- Rear wall and sloping top of a site machine's electrical cabinet, IP54, splashed with mortar.
- Datum D: top rear edge of the frame's rear cross tube; x forward, z up.
- Side plates: inner faces 460 mm apart; rear edges lean forward 11° from D.
- Top meets the wall at (108, 555) and rises 19° forward to x = 301.
- Inner bulkhead: its top edge comes up at x = 299, z = 565.
- Door: its foam seal's inner edge is 368 wide, from 70 to 508 mm up the wall.
- Control panel: seal's inner edge 352 wide, from 27 to 179 mm up the slope; M4 screws at 18 and 188 mm, in the middle and 185 mm to each side.
- Trunk cable: M20 gland facing forward, 115 mm left of centre, z = 595.
- Loads: hand pressure on panel and door.
- Yearly need: 300.

Water runs down the slope and over its rear edge, so that edge should be a fold and not a seam. Wall, top and a front flange are therefore one blank of 1.52 mm DC01, laser-cut and folded twice at 2 mm inside radius. No press tool is needed for 300 a year.

The door opening is 360 x 430 mm, 4 mm inside the seal all round, so the foam lies wholly on metal. The panel opening is 350 x 150 mm for the same reason. Six 5.4 mm holes take clinch nuts, since 1.5 mm sheet is too thin for an M4 thread.

The front flange hangs 60 mm down. It laps the bulkhead's top edge by 3 mm for the weld, and gives the 20.5 mm gland hole an upright face under the slope.

The model, in FreeCAD:

```python
"""Shell. Rear wall and deck (the sloping top) in one.

The origin is on the ground under the front axle, midway between the side plates; datum D lies at x = -468, z = 285.
"""

import math
import FreeCAD as App
import Part
from FreeCAD import Vector

T_COVER = 1.52
TUBE = 40
CLINCH_HOLE = {4: 5.4, 5: 6.4, 6: 8.7}
INNER = 230
FRAME_Z = 245
FRAME_TOP = FRAME_Z + TUBE
REAR_X, REAR_LEAN, DECK_Z, DECK_SLOPE, DECK_END = -476, 11, 840, 19, -167
FLANGE_Z = 850
DOORWAY_HALF = 180
DOORWAY_V = (115, 545)
HATCH_HALF = 175
HATCH_V = (28, 178)
PANEL_SCREWS = [(u, v) for u in (-185, 0, 185) for v in (18, 188)]
TRUNK_Y = 115
TRUNK_Z = 880
FRONT = Vector(1, 0, 0)
RIGHT = Vector(0, -1, 0)


def outline(points):
    """A closed face through (x, y) corners; a third number rounds that corner."""
    corners = []
    for k, point in enumerate(points):
        p = Vector(point[0], point[1], 0)
        if len(point) < 3:
            corners.append([p])
            continue
        radius = point[2]
        before, after = points[k - 1], points[(k + 1) % len(points)]
        a = (Vector(before[0], before[1], 0) - p).normalize()
        b = (Vector(after[0], after[1], 0) - p).normalize()
        half = a.getAngle(b) / 2
        start = p + a * (radius / math.tan(half))
        middle = p + (a + b).normalize() * (radius / math.sin(half) - radius)
        end = p + b * (radius / math.tan(half))
        corners.append([start, middle, end])
    edges = []
    for k, corner in enumerate(corners):
        edges.append(Part.LineSegment(corners[k - 1][-1], corner[0]).toShape())
        if len(corner) > 1:
            edges.append(Part.Arc(*corner).toShape())
    return Part.Face(Part.Wire(edges))


def strip(points, t, r):
    """The section of a folded sheet that lies to the left of points, with inside radius r, or a corner's own."""
    path = [Vector(p[0], p[1], 0) for p in points]
    ways = [(b - a).normalize() for a, b in zip(path, path[1:])]
    near, far = [], []
    for k, p in enumerate(path):
        before, after = ways[max(k - 1, 0)], ways[min(k, len(ways) - 1)]
        q = p + Vector(0, 0, 1).cross(before + after) * (t / (1 + before.dot(after)))
        inside, turn = (*points[k], r)[2], before.cross(after).z
        near.append((p.x, p.y, inside + t * (turn > 0)) if 0 < k < len(ways) else (p.x, p.y))
        far.append((q.x, q.y, inside + t * (turn < 0)) if 0 < k < len(ways) else (q.x, q.y))
    return outline(near + far[::-1])


def panel(x0, x1, y0, y1, r):
    return outline([(x0, y0, r), (x1, y0, r), (x1, y1, r), (x0, y1, r)])


def opening(face, place):
    """A cutter that reaches 3 to each side of the sheet's outer face."""
    cutter = face.extrude(Vector(0, 0, 6))
    return cutter.transformed((place * App.Placement(Vector(0, 0, -3), App.Rotation())).toMatrix())


def sheet_place(point, normal):
    """The frame of a sloping sheet: x to the right, y up the slope, z outwards."""
    return App.Placement(point, App.Rotation(RIGHT, normal.cross(RIGHT), normal, "ZXY"))


def rear_x(z):
    return REAR_X + (z - FRAME_Z) * math.tan(math.radians(REAR_LEAN))


def deck_z(x):
    return DECK_Z + (x - rear_x(DECK_Z)) * math.tan(math.radians(DECK_SLOPE))


REAR = sheet_place(Vector(REAR_X, 0, FRAME_Z), Vector(-math.cos(math.radians(REAR_LEAN)), 0, math.sin(math.radians(REAR_LEAN))))
DECK = sheet_place(Vector(rear_x(DECK_Z), 0, DECK_Z), Vector(-math.sin(math.radians(DECK_SLOPE)), 0, math.cos(math.radians(DECK_SLOPE))))

section = strip([(DECK_END, FLANGE_Z - 3), (DECK_END, deck_z(DECK_END)), (rear_x(DECK_Z), DECK_Z), (rear_x(FRAME_TOP), FRAME_TOP)], T_COVER, 2)
upright = App.Placement(Vector(0, INNER, 0), App.Rotation(Vector(1, 0, 0), 90))
shell = section.extrude(Vector(0, 0, 2 * INNER)).transformed(upright.toMatrix())

shell = shell.cut(opening(panel(-DOORWAY_HALF, DOORWAY_HALF, *DOORWAY_V, 10), REAR))
shell = shell.cut(opening(panel(-HATCH_HALF, HATCH_HALF, *HATCH_V, 6), DECK))

inwards = DECK.Rotation.multVec(Vector(0, 0, -1))
for u, v in PANEL_SCREWS:
    shell = shell.cut(Part.makeCylinder(CLINCH_HOLE[4] / 2, 3, DECK.multVec(Vector(u, v, 0)), inwards))
shell = shell.cut(Part.makeCylinder(10.25, 3, Vector(DECK_END, TRUNK_Y, TRUNK_Z), FRONT * -1))

result = shell
Part.show(result)
```
